Two upright supports stand inside the covers of a tilting stick holder, and one design should serve both places, 600 a year. One carries a planetary gearmotor with a 22 mm boss and four M3 threads on a 28 mm circle, at 45° to the level, giving 3 N m at peak; the other carries a small light barrier on two threads of the same circle. With the motor's axis as datum, the deck lies 24 mm below and has screw holes for M4 at 21 mm to either side. The sheet cover's inner face is 31 mm to the right and 23 mm above, and one M3 screw comes through its right wall 13 mm above the axis.

The support has to hold the motor square to the deck and take threads in its edges, so it is milled from 6061 aluminium, 8 mm thick. An M4 thread in the foot then keeps 2 mm of metal on each side, which a folded sheet could not offer.

The plate is 61.8 mm wide and 46 high, 0.1 short of the cover's right wall and 1 mm below its top. A 22.1 mm bore centres the gearbox by its boss, and four 3.4 mm holes take its screws.

At 3 N m each of the four screws carries 3 / (4 × 0.014) = 54 N. The two foot screws, 42 mm apart, see about 71 N. The M3 thread for the cover lies in the right edge. All threads are at mid-thickness, so the same piece fits either place without a left or right version.

The model, in CadQuery:

```python
"""Drive plate. Carries the gearbox in the front housing and the home sensor in the rear one"""

import cadquery as cq

DECK_Z = 365
CLEAR = {3: 3.4, 4: 4.5, 5: 5.5, 8: 8.5}
PIVOT_X = 454
PIVOT_Z = 389
HOUSING_X1 = 486
WRAP_T = 1
DRIVE_T = 8
DRIVE_BOLTS = (-21, 21)
WRAP_BOLT_Z = 13
GEARBOX_PCD = 28

PITCH = {3: 0.5, 4: 0.7, 5: 0.8, 6: 1, 8: 1.25}


def tapped(at, along, m, depth):
    """A cutter for a blind tapped hole, with its thread and drill point."""
    r, deep = round(m - PITCH[m], 1) / 2, depth + 3 * PITCH[m]
    tool = (
        cq.Workplane("XZ")
        .polyline([(0, 0), (m / 2, 0), (m / 2, depth), (r, depth), (r, deep), (0, deep + 0.6 * r)])
        .close()
        .revolve(360, (0, 0, 0), (0, 1, 0))
    )
    return tool.val().moved(cq.Plane(origin=at, normal=along).location)


DECK_V = DECK_Z - PIVOT_Z
INNER_X = HOUSING_X1 - PIVOT_X - WRAP_T - 0.1
PLATE_TOP = 22
PILOT = 22.1  # the gearbox has a 22 mm boss

plate = (
    cq.Workplane("XZ")
    .center(0, (DECK_V + PLATE_TOP) / 2)
    .rect(2 * INNER_X, PLATE_TOP - DECK_V)
    .extrude(DRIVE_T / 2, both=True)
    .edges("|Y and >Z")
    .fillet(3)
    .faces("<Y")
    .workplane(origin=(0, 0, 0))
    .hole(PILOT)
    .polarArray(GEARBOX_PCD / 2, 45, 360, 4)
    .hole(CLEAR[3])
)

for x in DRIVE_BOLTS:
    plate = plate.cut(tapped((x, 0, DECK_V), (0, 0, 1), 4, 9))
plate = plate.cut(tapped((INNER_X, 0, WRAP_BOLT_Z), (-1, 0, 0), 3, 6.5))

result = plate
```
